- Purpose: holds a rod end at a corner of a welded tube lattice, so that a small hydraulic ram or a tie rod can pull and push on it.
- Datum: the axis of the 6 mm pin.
- Rod end: head 20 mm across, ball 9 mm wide. It turns about the pin, and its rod may leave at up to some 130 degrees from the way the clevis points: 40 degrees past a right angle, back toward the foot.
- Side tubes of 12 to 16 mm are welded on, with axes that meet 30 mm below the pin. In most places a tube of up to 22 mm also butts on the foot, 54 mm below the pin.
- Load: 2.7 kN at the relief pressure, mostly sideways, square to the pin.
- Needed: five a year, all alike.
- Indoors; painted after welding.

A slotted round bar suits this corner: tubes can be notched to it from any side, and the pin can be turned to any direction before welding. It is turned from 22 mm S355, then slotted and cross-drilled.

The slot is 9.4 mm wide for the 9 mm ball. It is open on both sides, so the rod can swing out sideways and back: at 40 degrees past a right angle, the rod end's 6 mm shank still clears the edge of the slot's floor by 3.7 mm. The tightest place is then the ram's 24 mm sleeve, which starts 26 mm from the pin and clears the bar's side by just over 1 mm. It ends 18 mm below the pin, which leaves 8 mm under the rod end's head and keeps solid bar where the side tubes meet.

Each cheek is 6.3 mm thick. With 2.7 kN sideways, each takes half over an 18 mm lever, and the stress at the slot's root is about 120 MPa, a third of the yield strength.

The bar runs 8 mm past the pin's axis, and its end is rounded by 3 mm.

CAD program (FreeCAD, mm):

```python
"""Small clevis."""

import FreeCAD as App
import Part
from FreeCAD import Vector

EDGE = 0.5  # lead-in chamfer of turned pieces

# A male rod end (ISO 12240-4, series K), with its clevis and pin
pin = 6
head = 20
width = 9
clevis_d = 22
slot = 18  # below the pin
shank = 54  # from the pin to the clevis's foot

SLOT_PLAY = 0.4


def clevis_blank():
    length = shank + head / 2 - 2
    blank = Part.makeCylinder(clevis_d / 2, length)
    top = [e for e in blank.Edges if abs(e.CenterOfMass.z - length) < 1e-3]
    blank = blank.makeFillet(pin / 2, top)
    foot = [e for e in blank.Edges if abs(e.CenterOfMass.z) < 1e-3]
    return blank.makeChamfer(EDGE, foot)


def clevis():
    """A slotted round bar; the pin lies along X, at the height shank."""
    slot_width = width + SLOT_PLAY
    gap = Part.makeBox(slot_width, 2 * clevis_d, slot + head,
                       Vector(-slot_width / 2, -clevis_d, shank - slot))
    pin_hole = Part.makeCylinder(pin / 2, 2 * clevis_d,
                                 Vector(-clevis_d, 0, shank), Vector(1, 0, 0))
    return clevis_blank().cut(gap).cut(pin_hole).removeSplitter()


result = clevis()
Part.show(result)
```
